This board insulates the back of the printer's heated chamber, a sheet-metal box that reaches 90 °C. Behind it is air at about 25 °C, and no more than 50 W may escape through the area it covers.

Datums are the chamber's rear face, its middle, and the top of the frame rails under it. The rear face is 706 mm wide. Boards 20 mm thick and 564 mm high already cover both side walls and end level with the rear face; their ends must be covered too. A frame bar runs across 536 mm above the rails, only 9.5 mm behind the chamber. Farther back, the next rail is 25.5 mm behind the chamber.

Two things come through the wall, both right of the middle as seen from the front: a filter's lead, 267 mm across and 188 mm up, and an air probe, 207 mm across and 418 mm up. The probe has a 14 mm hexagon, 8 mm high, and is fitted from behind after the board. 60 a year.

At 20 mm thick and 0.04 W/mK, the board loses 0.706 x 0.532 m² x 0.04/0.02 x 65 K = 49 W, just inside the 50 W. It also leaves 5.5 mm to the rail behind.

The material is closed-cell EPDM foam rated for 150 °C, well above the wall's 90 °C. It is cut flat from sheet and glued on, so the chamber's wall needs no holes for it.

The width is 746 mm: the chamber's 706 mm and the two 20 mm side boards. The ends of those boards are then covered up to this board's top, and the corners have no bare strip of metal up to there. Above it, the last 32 mm of the ends and the wall between them stay bare. To cover them, a strip of the same foam, 746 x 32 mm and 8 mm thick, must be pushed up between the chamber and the frame bar before this board goes on; it then stands on this board.

The height is 532 mm. A board this thick can't pass between the chamber and the frame bar, so it has to end below it, with about 4 mm to spare for fitting.

Both openings are 26 mm holes. The probe's hexagon is 16 mm over its corners, which leaves 5 mm all round for a socket. The same size passes the filter's lead with its plug.

CAD program (FreeCAD, mm):

```python
"""Rear insulation, drawn as seen from behind: x to the right and y up from the board's middle, 266.5 above the rails.

The face on the chamber is z = 0. FILTER and AIR_PROBE count from the printer's left side, as seen from the front, and its underside.
"""

import FreeCAD as App
import Part
from FreeCAD import Vector

COLUMN_W, PILLAR_X = 312, 824
XC = (COLUMN_W + PILLAR_X) / 2
T = 1.5
TUBE = 30
LINER_Z = (T + TUBE, 600)
BOARD_T = 20
BOARD_FOOT = LINER_Z[0] + 0.5
REAR_BOARD = (746, 532, BOARD_T)
REAR_BOARD_AT = (XC, BOARD_FOOT + REAR_BOARD[1] / 2)
FILTER = (835, 300)
AIR_PROBE = (775, 450)
BOARD_WAY = 26
FILTER_LEADS = (FILTER[0], FILTER[1] - 80)


def insulation(size, *ways):
    """A board, with ways for leads at the places given."""
    board = Part.makeBox(*size, Vector(-size[0] / 2, -size[1] / 2, 0))
    for x, y in ways:
        board = board.cut(Part.makeCylinder(BOARD_WAY / 2, size[2], Vector(x, y, 0)))
    return board


result = insulation(REAR_BOARD, *((XC - x, z - REAR_BOARD_AT[1]) for x, z in (FILTER_LEADS, AIR_PROBE)))
Part.show(result)
```
